A satellite receiver stands on a small round mount above the plastic deck of a field robot. The deck is too soft to hold it steady, so this part carries the mount from a steel shelf underneath.

1. Datum: the shelf's top face. The shelf is 3 mm steel with an M6 nut fixed under it on the mount's axis.
2. The deck is 3 mm thick, its top is 26 mm above the shelf, and it has a 28 mm round opening on the same axis. The deck moves, so stay at least 2 mm clear of it.
3. The mount has a flat foot 38 mm across. One M6 screw runs down its axis into the nut.
4. The opening must be covered against drips from above.
5. Side load: 20 N, 200 mm above the mount's foot.
6. Room: 60 mm across above the deck, and 40 mm high in all.
7. Quantity: 150 a year.

The load has to pass through the deck without touching it. A 22 mm spigot stands on the shelf and leaves 3 mm all round in the opening. A flange 48 mm across starts 29 mm up, 3 mm above the deck, and reaches 10 mm past the opening's edge. It sheds drips but doesn't seal.

The flange is 5 mm thick and gives the mount's foot a flat seat. One 6.6 mm hole runs through for the M6 screw, which clamps everything in a single stack. The side load makes 20 × 234 = 4.7 N m at the shelf. Over the spigot's 10.5 mm radius that is about 450 N, well below an M6 screw's preload.

I turn it from aluminium bar. The spigot and bore come in one chucking, so the foot is square to the hole, and the top face follows.

The part in CadQuery (millimetres):

```python
"""Mount base."""

import cadquery as cq

SHELF_Z = 307
BASE_D = 48
BASE_Z = (336, 341)
SPIGOT_D = 22
CLEAR = {3: 3.4, 4: 4.5, 5: 5.5, 6: 6.6, 8: 9, 10: 11}


def turned(*profile):
    """A solid of revolution about z, from (radius, z) corners."""
    return cq.Workplane("XZ").polyline(profile).close().revolve(360, (0, 0), (0, 1))


low, high = BASE_Z[0] - SHELF_Z, BASE_Z[1] - SHELF_Z
base = turned(
    (0, 0),
    (SPIGOT_D / 2 - 0.5, 0),
    (SPIGOT_D / 2, 0.5),
    (SPIGOT_D / 2, low),
    (BASE_D / 2, low),
    (BASE_D / 2, high - 1),
    (BASE_D / 2 - 1, high),
    (0, high),
)
bore = cq.Workplane("XY").circle(CLEAR[6] / 2).extrude(high)

result = base.cut(bore)
```
